A robot vacuum drags a damp felt cloth, 125 mm wide and 2 mm thick, under its flat plastic base. Only the cloth's rear edge should press on the floor, and this part does the pressing.

Requirements:
- It works in the gap between base and cloth, 2.95 mm high, with its middle 4.5 mm ahead of the cloth's rear edge.
- It presses with about 1 N in all, evenly over the cloth's width. More would take too much weight off the robot's rear wheels.
- The force should change little as the floor rises and falls by a few tenths of a millimetre.
- It stays on the base when the cloth is pulled off for washing.
- It gets damp in every run.
- One per robot, 200,000 a year, for next to nothing.

A steady force over a varying gap calls for something very soft that is already well squeezed. Open-cell polyurethane foam does that: once compressed by a quarter or so, its pressure stays near 2 kPa over a wide range.

The force then gives the area: 1 N / 2 kPa = 500 mm². I make the strip 120 × 4 mm, which is 480 mm² and about 0.96 N. At 120 mm it spans nearly the whole cloth, so the edge is pressed evenly.

It is 4 mm thick when free. In the 2.95 mm gap it is squeezed by 26%, enough to stay in contact when the gap opens a little. The corners are rounded by 1 mm, so that they don't start to peel.

It is die-cut from sheet with an adhesive back, which needs only a simple knife tool and holds it to the base. How long foam and adhesive last when damp has to be tested.

The part in CadQuery (millimetres):

```python
"""Mop pad."""

import cadquery as cq

MOP_PAD_SIZE = (120, 4)
MOP_PAD_T = 4


result = (
    cq.Workplane("XY")
    .box(*MOP_PAD_SIZE, MOP_PAD_T, centered=(True, True, False))
    .edges("|Z")
    .fillet(1)
)
```
